Pumps leave the factory with a ground, keyed shaft end that must not be knocked or rust in transit. We need a throw-away cover for it, 3,000 a year.

- Shaft: 22.22 mm diameter. Distances are from its end face.
- The key is 4.75 mm wide, stands to 24.5 mm over shaft and key, and runs from 2.8 to 34.6 mm.
- A collar of 31 mm diameter begins at 52.7 mm; stay clear of it.
- Cover the end face and the whole key.
- Stay on through handling and transport, yet come off by hand without tools and without marking the shaft.
- Oil film on the shaft.

Shaft and key together are not round: the smallest circle round both measures 24.7 mm. I make a plain round cup that is tighter than that and let it go oval over them, so it grips without ribs or clips. LDPE is soft enough to bend to that shape, does not mark the steel and stands oil for the time of a shipment.

The bore is 0.5 mm a side too small at the closed end. It widens by 0.6° toward the mouth, which is also the draft for moulding, and is still 0.1 mm tight there. A 2.5 mm radius at the mouth leads it over the key.

The cup is 38.5 mm long with a 1.4 mm wall, so it reaches 2.5 mm past the key and ends well short of the collar. A 41 mm rim gives fingers something to pull. The end is dished 0.4 mm round the gate, so its stub does not stand proud. The grip is to be tested.

The model, in FreeCAD:

```python
"""Shaft sleeve. It goes oval over shaft and key, and so grips along its whole length. Its end is dished round the gate.

z = 0 is the mouth, and z runs toward the closed end; the shaft's end face lies against the floor at z = 37.1.
"""

import math
import FreeCAD as App
import Part
from FreeCAD import Vector

KEY_W = 4.75
OVER_KEY = 24.5
SLEEVE_FIT = 0.5
SLEEVE_L, SLEEVE_WALL, SLEEVE_RIM_D = 38.5, 1.4, 41
SLEEVE_DISH_D, SLEEVE_DISH, GATE_D = 21, 0.4, 4
SLEEVE_BORE = OVER_KEY + KEY_W ** 2 / 4 / OVER_KEY  # over the shaft and the key's corners


def turned(*points):
    """Revolves a half section of (radius, z); a third number rounds that corner."""
    corners = [Vector(p[0], 0, p[1]) for p in points]
    parts = []  # (start, end, arc or None) at each corner
    for i, p in enumerate(points):
        corner = corners[i]
        if len(p) == 2:
            parts.append((corner, corner, None))
            continue
        r = p[2]
        back = (corners[i - 1] - corner).normalize()
        ahead = (corners[(i + 1) % len(corners)] - corner).normalize()
        inward = (back + ahead).normalize()
        half_angle = back.getAngle(ahead) / 2
        reach = r / math.tan(half_angle)
        start, end = corner + back * reach, corner + ahead * reach
        middle = corner + inward * (r / math.sin(half_angle) - r)
        parts.append((start, end, Part.Arc(start, middle, end).toShape()))

    edges = []
    for i, (start, end, arc) in enumerate(parts):
        edges.append(Part.LineSegment(parts[i - 1][1], start).toShape())
        if arc:
            edges.append(arc)
    half = Part.Face(Part.Wire(edges))
    return half.revolve(Vector(0, 0, 0), Vector(0, 0, 1), 360)


inside, taper = SLEEVE_BORE / 2 - SLEEVE_FIT, SLEEVE_L * math.tan(math.radians(0.6))
top, outside, dish = SLEEVE_L - SLEEVE_WALL, inside + SLEEVE_WALL, SLEEVE_L - SLEEVE_DISH

result = turned((inside + taper, 0, 2.5), (SLEEVE_RIM_D / 2, 0), (SLEEVE_RIM_D / 2, SLEEVE_WALL, 0.8), (outside + taper, SLEEVE_WALL, 1.5),
                (outside, SLEEVE_L, 2), (SLEEVE_DISH_D / 2, SLEEVE_L), (SLEEVE_DISH_D / 2 - SLEEVE_DISH, dish),
                (GATE_D / 2 + SLEEVE_DISH, dish), (GATE_D / 2, SLEEVE_L), (0, SLEEVE_L), (0, top), (inside, top, 0.8))
Part.show(result)
```
